The saddle is the piece of a scissor jack that touches the car. It must carry 7,850 N from a sill whose hanging seam, 6 mm thick, runs parallel to the jack's pivot pins. The load should go down into the sides and not into the middle of the top.

Two arms hold it up. Their pins lie 17.5 mm either side of its middle, and all heights here count from the pins. The arms are 34.2 mm wide and sweep up to 20.5 mm above the pins. Each pushes up and inward with as much as 5,550 N. The pins are 9 mm thick and step down to 8 mm in the wall on one side.

With the jack closed, other teeth come up to 15 mm below the pins, and the stowage space ends 44 mm above them. It will be scraped, and rained on. Make 200,000 a year.

An inverted U puts a wall outside each face of the arms, 35.0 mm apart inside, which leaves 0.4 mm a side. The whole load bears on its top, so I use 3.42 mm sheet of S355MC, the cold-forming grade, which takes the 2.5 mm inside bends. At the 8 mm end of a pin the wall bears 2,775 / (8 x 3.42) = 101 MPa.

The top has two ridges just inside the walls, 31.5 mm over the pins, and a 3 mm groove between them, so the sill stays off the middle. Its load reaches the walls through the bends: the ridges' flats end 15 mm from the middle, and the walls begin at 17.5. Under the seam each ridge takes 3,925 N, 5.4 mm from the middle of its wall, which makes 21,200 Nmm. The bend and the top share that. Each yields right through at 355 x 3.42² / 4 = 1,040 Nmm per mm of length, so 10 mm of length must work, and the 6 mm seam spreads its load over about 17 mm. A dip crosses both ridges for the seam: 2.5 mm deep, with a flat floor 6 mm wide and smooth run-outs. It stays 0.5 mm shallower than the groove, so the seam rests on the ridges too.

Under the groove there is 25.1 mm above the pins, 4.6 mm more than the arms sweep. The skirt ends 10.5 mm below the pins, clear of the teeth. The part is blanked, pressed, pierced and painted; its shallow, rounded forms have no undercut.

CAD program (CadQuery, mm):

```python
"""Saddle."""

import math

import cadquery as cq

PIVOT_X = 17.5                      # each pivot from the middle; also the pitch radius of the teeth
T = 2.28                            # sheet of arms and base, 13 gauge
BEND_R = 2.5
GAP = 0.4
COLLAR_H = 1.2                      # drawn collars in the ears space the lower arm from the upper
LOWER_HALF = 21
UPPER_HALF = LOWER_HALF - T - COLLAR_H - GAP
SADDLE_L, SADDLE_TOP, SADDLE_SKIRT, SADDLE_CORNER_R = 56.5, 31.5, 10.5, 3
SADDLE_T = 3.42                     # 10 gauge, as the whole load bears on its top
SADDLE_HALF = UPPER_HALF + GAP + SADDLE_T
GROOVE_DEPTH, GROOVE_HALF, RIDGE_W = 3, 6, 8.5  # the groove keeps the load on the ridges, just inside the walls
DIP_DEPTH, DIP_HALF, DIP_BLEND = 2.5, 3, 8      # the dip across both ridges takes a sill's seam of 6
RIVET_HOLE = 9.2
STEM_HOLE = 8.2


def saddle_section(x, dip, inset):
    """Across the saddle at x: two ridges, lowered by dip, and the groove between them."""
    ridge, floor, low = SADDLE_TOP - dip - inset, SADDLE_TOP - GROOVE_DEPTH - inset, -SADDLE_SKIRT - 5
    side, ridge_end = SADDLE_HALF - inset, SADDLE_HALF - RIDGE_W
    slope = math.atan2(ridge - floor, ridge_end - GROOVE_HALF)
    c, s = math.cos(slope), math.sin(slope)

    # distance from each corner to the ends of its arc
    bend = BEND_R + SADDLE_T - inset
    crest = (2 * SADDLE_T - inset) * math.tan(slope / 2)
    foot = (2 * BEND_R + inset) * math.tan(slope / 2)

    half = [
        (side, low),
        (side, ridge - bend),
        (side - bend, ridge),
        (ridge_end + crest, ridge),
        (ridge_end - crest * c, ridge - crest * s),
        (GROOVE_HALF + foot * c, floor + foot * s),
        (GROOVE_HALF - foot, floor),
    ]
    points = half + [(-y, z) for y, z in half[::-1]]

    # lines and tangent arcs take turns
    section = cq.Workplane("YZ", origin=(x, 0, 0)).moveTo(*points[0])
    for line_end, arc_end in zip(points[1::2], points[2::2]):
        section = section.lineTo(*line_end).tangentArcPoint(arc_end, relative=False)
    return section.lineTo(*points[-1]).close()


def saddle_form(inset):
    """The saddle's outside at inset 0, its inside at SADDLE_T."""
    blend = [
        (DIP_HALF + DIP_BLEND * k / 4, DIP_DEPTH * (1 + math.cos(math.pi * k / 4)) / 2)
        for k in range(5)
    ]
    loft = cq.Solid.makeLoft([saddle_section(x, dip, inset).val() for x, dip in blend])
    return (
        cq.Workplane(obj=loft)
        .union(saddle_section(0, DIP_DEPTH, inset).extrude(DIP_HALF))
        .union(saddle_section(DIP_HALF + DIP_BLEND, 0, inset).extrude(SADDLE_L / 2))
        .mirror("YZ", union=True)
    )


outline = (
    cq.Workplane("XY", origin=(0, 0, -SADDLE_SKIRT))
    .box(SADDLE_L, 2 * SADDLE_L, 2 * SADDLE_TOP, centered=(True, True, False))
    .edges("|Y")
    .fillet(SADDLE_CORNER_R)
)

part = saddle_form(0).cut(saddle_form(SADDLE_T)).intersect(outline)

for d, way in ((RIVET_HOLE, 1), (STEM_HOLE, -1)):
    holes = (
        cq.Workplane("XZ")
        .pushPoints([(-PIVOT_X, 0), (PIVOT_X, 0)])
        .circle(d / 2)
        .extrude(way * SADDLE_L)
    )
    part = part.cut(holes)

result = part
```
